A hand-moved steel slider blocks one of two breaker handles. It runs left and right across a fixed bridge, between an upper and a lower guide, under a cover. Design one guide that serves in both places.

Datum: the slider's centre line, midway between the bridge's studs.

- Slider: 25 mm high, 2.5 mm thick, 118 mm long. It must move by hand with 0.2 mm of play at each edge.
- Bridge: 39 mm wide, centred on the datum. Each guide has two M5 studs, 23 mm apart and 21.5 mm from the centre line.
- The cover is 60 mm wide, from 40.5 mm left of the datum to 19.5 mm right of it, and 55 mm high about the centre line. It is clamped on the guides by the same studs and must not pinch the slider.
- Handles: inner faces 70 mm to the left and 35 mm to the right; stay clear of both.
- Worst load: 150 N upward on the slider at the left handle's middle, 76.5 mm from the datum.
- Indoors, in view when the door is open.
- 800 guides a year.

The slider is pushed well outside its guides, so their length matters most. Each guide is a flat strip 60 mm long, from 40.5 mm left of the datum to 19.5 mm right of it, because the left handle is the farther one. The 150 N push then puts 150 x 96 / 60 = 240 N on the upper guide's left end. A guide only as long as the bridge is wide would take 369 N.

That end overhangs its stud by 29 mm: 7.0 N m on about 89 mm³ at the stud's hole, or 78 MPa. DC01 sheet bears this, and a laser cuts the strip in one step.

It is 3 mm thick, so the clamped cover leaves the 2.5 mm slider 0.5 mm of room. The strip is 14.8 mm high, and its running edge lies 12.7 mm from the centre line. Holes of 5.2 mm fit the studs closely, since their play would add to the slider's. The running edge is masked from the powder coat for the same reason, and its ends are rounded to 1 mm where a tilted slider bears. The holes are masked too: 0.06 to 0.1 mm of coat on their walls would leave the studs 0.08 mm at most, and the strip might not go on. Turned over, the strip fits the other side.

The part in OpenSCAD (millimetres):

```openscad
// Slider guide. As long as the cover, and located by close holes on its two studs, between which the origin lies.

$fn = 96;

HAND_R = 3;  // corners of sheet that hands or cables meet
BRIDGE_WIDTH = 39;
SLIDER_HEIGHT = 25;
SLIDER_PLAY = 0.2;
COVER_WIDTH = 60;
COVER_HEIGHT = 55;
CORNER_R = 5;
COVER_X = (BRIDGE_WIDTH - COVER_WIDTH) / 2;
COVER_STUDS = [23, 43];
GUIDE_THICK = 3;
GUIDE_HOLE = 5.2;
GUIDE_LEAD = 1;
GUIDE_HEIGHT = (COVER_HEIGHT - SLIDER_HEIGHT) / 2 - SLIDER_PLAY;

module plan() {
    left = COVER_X - COVER_WIDTH / 2;
    right = COVER_X + COVER_WIDTH / 2;
    top = (COVER_HEIGHT - COVER_STUDS[1]) / 2;
    bottom = top - GUIDE_HEIGHT;

    hull() {
        for (x = [left + GUIDE_LEAD, right - GUIDE_LEAD])
            translate([x, bottom + GUIDE_LEAD]) circle(r = GUIDE_LEAD);
        translate([left + CORNER_R, top - CORNER_R]) circle(r = CORNER_R);
        translate([right - HAND_R, top - HAND_R]) circle(r = HAND_R);
    }
}

module guide() {
    linear_extrude(height = GUIDE_THICK)
        difference() {
            plan();
            for (side = [-1, 1])
                translate([side * COVER_STUDS[0] / 2, 0]) circle(d = GUIDE_HOLE);
        }
}

guide();
```
